Every server bezel ships with its key, which has to stay on the bezel's back until the bezel is fitted. Design the holder. It also carries a dark wall that fills the space under one strut of the bezel.

Datum: the axis of a 5 mm boss for one M2.5 screw, its end at z 25 above the chassis front; x to the right, y up.

- Key: flat bow, 16 long, 14 wide and 1.8 mm thick, with a 4 mm ring hole 4 mm from its centre; the 7 mm shank runs on from the other end. Place the bow's centre at x 17, y 0, z 16.5, shank to the right. It must come out by hand.
- Strut: 9.5 mm wide, centred on x 0. Its underside is at z 30.6 at y 8 and falls by 31° toward y 27.
- The bezel's flange stands at y −9.7 beside the boss's end, its top rail at y 27.8. The wall should run from y −7 to 27 and back to z 9.5.

It sits in the server's inlet air. 200,000 a year.

Clip, wall and screw plate in one unloaded piece call for moulding: black PC-ABS, V0 grade because of the inlet air.

A 2 mm plate, 28 × 18.6 mm, lies on the boss. Two fingers, 5 mm wide and 1.1 mm thick, reach down beside the bow and hold it with 0.4 mm barbs. Over 7.6 mm of length that bends them to about 1.1% strain, low enough for repeated use. The bow lies on a 1.2 mm rib, and a peg in the ring hole keeps the key from sliding out; the peg's tip tapers to 2 mm, so the key can tilt off it.

The wall is 2 mm thick and follows the strut's underside with 0.2 mm of gap. Where it runs on beyond the plate, a flange along its edge, hidden under the strut, stiffens it.

Windows in the plate above the barbs let the mould form them without slides.

CAD program (CadQuery, mm):

```python
"""Key holder."""

from math import cos, radians, sin
import cadquery as cq

RIM, FACE = 9.5, 33.5  # z of the bezel's back edges and of its face, from the chassis front
WALL = 1.8
STRUT_WALL = 2.5
DRAFT = 1
ROOT_R = 0.5
SLOPE_Y = -1
SLOPE = 31
STRUT_X, STRUT_W = (53, 139.5), 9.5
PLATE = 2
PLAY = 0.2
CLEAR_D = 2.8
BOSS_D = 5
GUSSET_T = 1.2
BOW_W = 14
BOW_L = 16
BOW_T = 1.8
RING_D = 4
HOLDER_AT, HOLDER_Z, HOLDER_L, HOLDER_W = (-STRUT_X[1], -9), 25, 28, 18.6
BAFFLE_Y, BAFFLE_Z = (-16, 18.3), RIM
CLIP_X, CLIP_W, CLIP_T, CLIP_BARB, KEY_DROP, KEY_PEG_TIP = 17, 5, 1.1, 0.4, 8.5, 2
RING_X, KEY_Z = CLIP_X - BOW_L / 4, HOLDER_Z - KEY_DROP


def tapered(points, start, end, angle=DRAFT):
    """The polygon drawn along z from start to end, narrowing by the angle."""
    return cq.Workplane("XY", origin=(0, 0, start)).polyline(points).close().extrude(end - start, taper=angle)


def strip(start, end, width):
    """A rectangle along x."""
    return [(start, -width / 2), (end, -width / 2), (end, width / 2), (start, width / 2)]


def clip_shape(profile):
    """A profile across the key, on both sides of it, as wide as a finger of the clip."""
    width = tapered(strip(CLIP_X - CLIP_W / 2, CLIP_X + CLIP_W / 2, HOLDER_W), HOLDER_Z, BAFFLE_Z)
    return profile.mirror("XZ", union=True).intersect(width)


def clip_windows():
    """The openings through which the mould forms the barbs."""
    y, z = BOW_W / 2, KEY_Z - BOW_T / 2
    points = [(y - 2, HOLDER_Z), (y - 1.8, z - CLIP_BARB), (y - CLIP_BARB, z - CLIP_BARB), (y, z), (y + PLAY, HOLDER_Z)]
    return clip_shape(cq.Workplane("YZ").polyline(points).close().extrude(HOLDER_L))


def above_baffle():
    """The space above the baffle's sloping edge."""
    plane = cq.Plane(
        origin=(0, SLOPE_Y - HOLDER_AT[1], FACE),
        xDir=(1, 0, 0),
        normal=(0, sin(radians(SLOPE)), cos(radians(SLOPE))),
    )
    return cq.Workplane(plane).workplane(offset=-STRUT_WALL - PLAY).rect(100, 100).extrude(50)


def baffle_flange():
    """A flange from the plate along the baffle's edge, under the strut, which stiffens the baffle."""
    x, start, end = (STRUT_W - PLATE) / 2, HOLDER_W / 2 - PLATE, BAFFLE_Y[1] - HOLDER_AT[1] - 1
    plan = [(-x, start), (x, start), (x, end), (x - PLATE, end), (-x, HOLDER_W)]
    flange = tapered(plan, HOLDER_Z, BAFFLE_Z).cut(above_baffle())
    return flange.cut(flange.translate((0, 0, -PLATE)))


y, z, under = BOW_W / 2, KEY_Z - BOW_T / 2 - CLIP_BARB, HOLDER_Z - PLATE

x0, x1 = STRUT_W / 2 - PLATE, STRUT_W / 2
y0, y1 = BAFFLE_Y[0] - HOLDER_AT[1], BAFFLE_Y[1] - HOLDER_AT[1]
baffle = [(x0, y0), (x1, y0), (x1, y1), (x0, y1)]

plate = (
    cq.Workplane("XY", origin=(HOLDER_L / 2 - BOSS_D, 0, under))
    .rect(HOLDER_L, HOLDER_W)
    .extrude(PLATE)
    .edges("|Z")
    .fillet(2)
    .cut(cq.Workplane("XY", origin=(0, 0, under)).circle(CLEAR_D / 2).extrude(PLATE))
)

root, tip = y + CLIP_T + PLAY, z - 1.5
finger = (
    cq.Workplane("YZ")
    .polyline([(root, under), (root + 0.7, under), (y - CLIP_BARB, HOLDER_Z), (y - CLIP_BARB, z), (y + 0.3, tip), (y + CLIP_T, tip)])
    .close()
    .extrude(HOLDER_L)
    .edges(cq.selectors.NearestToPointSelector((HOLDER_L / 2, root, under)))
    .fillet(ROOT_R)
)

# peg in the key's ring hole; its tip lets the key tilt off it
bow = KEY_Z + BOW_T / 2
peg = (
    cq.Workplane("XZ", origin=(RING_X, 0, 0))
    .polyline([
        (0, bow - BOW_T),
        (KEY_PEG_TIP / 2, bow - BOW_T),
        (RING_D / 2 - 0.3, bow),
        (RING_D / 2 - PLAY, under),
        (0, under),
    ])
    .close()
    .revolve(360, (0, 0), (0, 1))
)

holder = (
    tapered(baffle, HOLDER_Z, BAFFLE_Z, DRAFT / 2)
    .union(tapered(baffle, HOLDER_Z, FACE - 2 * WALL, DRAFT / 2))
    .cut(above_baffle())
    .union(baffle_flange())
    .union(plate)
    .union(clip_shape(finger))
    .cut(clip_windows())
    .union(tapered(strip(RING_X, CLIP_X + BOW_L / 4, GUSSET_T), under, bow))  # the bow lies on this rib
    .union(peg)
)

result = holder
```
